- Closes the plug chamber at the rear of a robot motor against dust and damp. It comes off whenever the harness is plugged in.
- Datum: the flat rim it sits on, centred on the motor's axis.
- Rim: 178 mm across four flats, each 106 mm wide, and 176 mm across the hollowed corners. The end of each flat away from its screw is notched from 37 mm sideways and 72.5 mm outward, with a 10 mm inner corner radius.
- Opening in the rim: 160 mm.
- Four M5 threads, 13 mm deep, at (45, 82) mm and its quarter turns.
- Seal supplied: O-ring, 162 mm bore as stretched, 2 mm cord.
- Parts inside end 1 mm below the rim; wires may loop above them.
- Housing up to 110 °C. No load beyond screws and handling.
- 3,000 a year.

The cover needs a thin wall, a seal groove and an outline that follows a notched rim. Die casting in A380 gives all three without machining.

- **Shell:** it is 8 mm high with a 3 mm roof, which leaves 5 mm for wires between the ribs. Two crossed ribs, 2.5 mm high, stiffen the roof.
- **Seal:** the groove is 1.55 mm deep, so the 2 mm cord is squeezed by 22% while the metal faces meet. Its outer edge, at 83.7 mm radius, passes the notches with about 1.2 mm of land. That is the tightest place on the part.
- **Screws:** they bear on lugs 5 mm high, set into the corners. A button head 2.75 mm high then stays below the top.
- **Opening:** a notch 11 mm wide and 1.2 mm high in the joint face of each side, open at the flat's notched end, takes a blade, because a stuck O-ring would otherwise leave nothing to grip.
- **Casting:** outer walls lean 2°, and the top edge is rounded by 1.5 mm.

CAD program (FreeCAD, mm):

```python
"""Cover. Its origin lies in its joint face."""

import math
import FreeCAD as App
import Part
from FreeCAD import Vector

SQUARE = 180
HALF = SQUARE / 2
LOBE_R = 7                                  # each flat ends in two lobes: one carries a screw, and the notch takes the other away
LOBE_X, LOBE_Y = 47, HALF - LOBE_R
WAIST_D = 178                               # across the hollowed corners
BLEND_R = 8
REAR_Z = 214
COVER_Z = 222
CLEAR = {4: 4.5, 5: 5.5, 6: 6.6, 8: 9}
JOINT_RING = (162, 2)
NOTCH_X, NOTCH_Y, NOTCH_R, NOTCH_EDGE_R = 38, 73.5, 9, 2.5
COVER_H = COVER_Z - REAR_Z
COVER_GROOVE_W, COVER_GROOVE_DEPTH = 2.7, 1.55          # for the O-ring, which lies against the inner wall
COVER_INSET, COVER_EDGE_R, COVER_DRAFT = 1, 1.5, 2
PRY_X, PRY_W, PRY_DEPTH, PRY_H = -32, 12, 2, 1.2        # a notch in the joint face of each side takes a blade to lift the cover
COVER_WALL, COVER_ROOM_D, COVER_RIB_W, COVER_RIB_H, COVER_ROOT_R = 3, 158, 2.5, 2.5, 1
COVER_THREAD = 5
COVER_LUG_H = 5
COVER_RELIEF_R = 6.5
COVER_SCREW_AT = (LOBE_X - 2, LOBE_Y - 1)

ORIGIN, AXIS = Vector(0, 0, 0), Vector(0, 0, 1)


def quarter(point, k):
    """The point, turned k quarter turns about the axis."""
    x, y = point
    return [(x, y), (-y, x), (-x, -y), (y, -x)][k % 4]


def lean(depth, angle):
    return depth * math.tan(math.radians(angle))


COVER_SCREWS = [quarter(COVER_SCREW_AT, k) for k in range(4)]


def outline_wire(arcs, inset, z):
    """The closed wire through arcs (x, y, radius, start, end), joined by lines; clockwise arcs are hollow."""
    curves = []
    for x, y, r, start, end in arcs:
        r = r - inset if end > start else r + inset
        angles = [math.radians(a) for a in (start, (start + end) / 2, end)]
        curves.append([Vector(x + r * math.cos(a), y + r * math.sin(a), z) for a in angles])
    edges = []
    for k, points in enumerate(curves):
        edges.append(Part.Arc(*points).toShape())
        following = curves[(k + 1) % len(curves)][0]
        if points[2].distanceToPoint(following) > 1e-5:
            edges.append(Part.LineSegment(points[2], following).toShape())
    return Part.Wire(edges)


def drafted(arcs, z, height, angle):
    """The outline at z, extruded by height; its walls lean in by the angle."""
    base = outline_wire(arcs, 0, z)
    top = outline_wire(arcs, lean(height, angle), z + height)
    return Part.makeLoft([base, top], True, True)


def rounded_square(x, y, size, r):
    """The arcs of a rounded square with its low corner at x, y."""
    low_x, low_y, high_x, high_y = x + r, y + r, x + size - r, y + size - r
    return [
        (low_x, low_y, r, 180, 270),
        (high_x, low_y, r, 270, 360),
        (high_x, high_y, r, 0, 90),
        (low_x, high_y, r, 90, 180),
    ]


def around(shape):
    """The shape on each of the four sides."""
    return [shape.rotated(ORIGIN, AXIS, 90 * k) for k in range(4)]


def body_outline(inset=0):
    """Four flats between hollowed corners; it follows the notches of the rim."""
    waist, blend, notch = WAIST_D / 2 - inset, BLEND_R + inset, NOTCH_R + inset
    blend_y = LOBE_X + LOBE_R - inset + blend
    blend_x = math.sqrt((waist + blend) ** 2 - blend_y ** 2)
    floor = NOTCH_Y - inset
    edge_x = floor - NOTCH_EDGE_R
    edge_y = blend_y - math.sqrt((blend + NOTCH_EDGE_R) ** 2 - (blend_x - edge_x) ** 2)
    a = math.degrees(math.atan2(blend_y, blend_x))
    b = math.degrees(math.atan2(blend_y - edge_y, blend_x - edge_x))
    side = [
        (LOBE_Y, -LOBE_X, LOBE_R - inset, -90, 0),
        (HALF - inset - NOTCH_EDGE_R, NOTCH_X - inset - NOTCH_EDGE_R, NOTCH_EDGE_R, 0, 90),
        (floor + notch, NOTCH_X - inset + notch, notch, 270, 180),
        (edge_x, edge_y, NOTCH_EDGE_R, 0, b),
        (blend_x, blend_y, blend, b - 180, a - 180),
        (0, 0, waist, a, 90 - a),
        (blend_y, blend_x, blend, -90 - a, -180),
    ]
    return [(*quarter((x, y), k), r, start + 90 * k, end + 90 * k) for k in range(4) for x, y, r, start, end in side]


def pry_notches():
    notch = rounded_square(PRY_X - PRY_W / 2, HALF - COVER_INSET - PRY_DEPTH, PRY_W, PRY_DEPTH)
    return around(drafted(notch, 0, PRY_H, 5 * COVER_DRAFT))


def rib(angle):
    """A rib across the room, from its ceiling down."""
    wide = COVER_RIB_W / 2
    narrow = wide - lean(COVER_RIB_H, 3 * COVER_DRAFT)
    profile = Part.makePolygon([
        Vector(-wide, -HALF, room),
        Vector(wide, -HALF, room),
        Vector(narrow, -HALF, room - COVER_RIB_H),
        Vector(-narrow, -HALF, room - COVER_RIB_H),
        Vector(-wide, -HALF, room),
    ])
    return Part.Face(profile).extrude(Vector(0, SQUARE, 0)).rotated(ORIGIN, AXIS, angle)


room = COVER_H - COVER_WALL

cover = drafted(body_outline(COVER_INSET), 0, COVER_H, COVER_DRAFT)
cover = cover.makeFillet(COVER_EDGE_R, [e for e in cover.Edges if e.CenterOfMass.z > COVER_H - 1e-3])

relief = drafted(
    rounded_square(COVER_SCREW_AT[0] - COVER_RELIEF_R, COVER_SCREW_AT[1] - COVER_RELIEF_R, 4 * COVER_RELIEF_R, COVER_RELIEF_R),
    COVER_LUG_H, COVER_H, -2 * COVER_DRAFT)
relief = relief.makeFillet(COVER_ROOT_R, [e for e in relief.Edges if e.CenterOfMass.z < COVER_LUG_H + 1e-3])
cover = cover.cut(around(relief))

# the seam of the room lies under a rib
hollow = Part.makeCone(COVER_ROOM_D / 2, COVER_ROOM_D / 2 - lean(room, 3 * COVER_DRAFT), room).rotated(ORIGIN, AXIS, 45)
ribs = rib(45).fuse(rib(-45)).removeSplitter()
hollow = hollow.cut(ribs)
hollow = hollow.makeFillet(COVER_ROOT_R, [e for e in hollow.Edges if e.CenterOfMass.z > room - 1e-3])
cover = cover.cut(hollow)

inside, outside, slope = JOINT_RING[0] / 2, JOINT_RING[0] / 2 + COVER_GROOVE_W, lean(COVER_GROOVE_DEPTH, 2 * COVER_DRAFT)
groove = Part.Face(Part.makePolygon([
    Vector(inside, 0, 0),
    Vector(outside, 0, 0),
    Vector(outside - slope, 0, COVER_GROOVE_DEPTH),
    Vector(inside + slope, 0, COVER_GROOVE_DEPTH),
    Vector(inside, 0, 0),
])).revolve(ORIGIN, AXIS, 360)
cover = cover.cut(groove)

cover = cover.cut(pry_notches())

hole_r = CLEAR[COVER_THREAD] / 2
holes = [
    Part.makeCone(hole_r, hole_r + lean(COVER_LUG_H, 2 * COVER_DRAFT), COVER_LUG_H, Vector(x, y, 0))
    for x, y in COVER_SCREWS
]
cover = cover.cut(holes)

result = cover.removeSplitter()
Part.show(result)
```
